Two dogs, each clamped by a hand lever on an M8 bolt to the front of a hand-moved grinding table, set the length of its stroke, and each ends it by running an M8 screw against a fixed stop on the saddle. The stop stands over two M6 threads in the saddle's flat top, 16 mm apart along the stroke, where the iron is 14 mm thick; measured from the midpoint between them, the dogs' screws arrive from left and right 19 mm above the saddle and 1 mm toward the table, and a skirt on the table slides past at 13 mm. The table is pushed with up to 50 N, many times a day in abrasive dust; yearly need: 500.

Under a steady push the stop takes 50 N at 19 mm above its foot, a tipping moment of 0.95 N m. Even if the far screw held this alone, at 25.5 mm from the tipping edge, it would carry only 950 / 25.5 = 37 N. A moving table strikes harder, until its dog slips. The hand lever clamps the dog with about 4 kN, and two faces with a friction of 0.15 then hold 2 x 0.15 x 4000 = 1200 N. Such a blow would load the far screw with 1200 x 19 / 25.5 = 894 N. Tightened to 10 N m, each M6 screw clamps with about 8 kN, and the two keep the block from sliding up to 0.15 x 16,000 = 2400 N. Mild steel S235 is ample, milled to a plain block and zinc-plated against rust.

The block is 35 mm along the stroke, 20 mm deep and 46 mm high. Its rear face is 10 mm from the screws' line, so the table's skirt passes 3 mm away.

Two M6 x 35 screws go down through it. Their heads are sunk to 23 mm above the foot, which leaves 12 mm of thread for the 14 mm of iron. The counterbores also end level with the top of the M8 screws, at 19 + 4 = 23 mm, so the dogs strike below them and not on the 4 mm wall beside a counterbore. The top edges are chamfered.

The model, in OpenSCAD:

```openscad
// Stop block.

$fn = 96;

CLEAR = 6.6;  // M6
COUNTERBORE = 11;
EDGE = 0.8;
STOP_W = 35;
STOP_D = 20;
STOP_H = 46;
STOP_HOLES = 16;
STOP_SEAT = 23;
eps = 0.01;

// Evenly spaced places about zero.
function row(count, pitch) = [for (k = [0 : count - 1]) (k - (count - 1) / 2) * pitch];

// A block with its top edges chamfered.
module block(w, d, h, edge) {
    hull() {
        translate([-w / 2, -d / 2, 0])
            cube([w, d, h - edge]);
        translate([-w / 2 + edge, -d / 2 + edge, 0])
            cube([w - 2 * edge, d - 2 * edge, h]);
    }
}

// Counterbored hole for a socket screw.
module screw_hole() {
    translate([0, 0, -eps])
        cylinder(d = CLEAR, h = STOP_H + 2 * eps);
    translate([0, 0, STOP_SEAT])
        cylinder(d = COUNTERBORE, h = STOP_H - STOP_SEAT + eps);
}

difference() {
    block(STOP_W, STOP_D, STOP_H, EDGE);

    // fixing screws
    for (x = row(2, STOP_HOLES))
        translate([x, 0, 0])
            screw_hole();
}
```
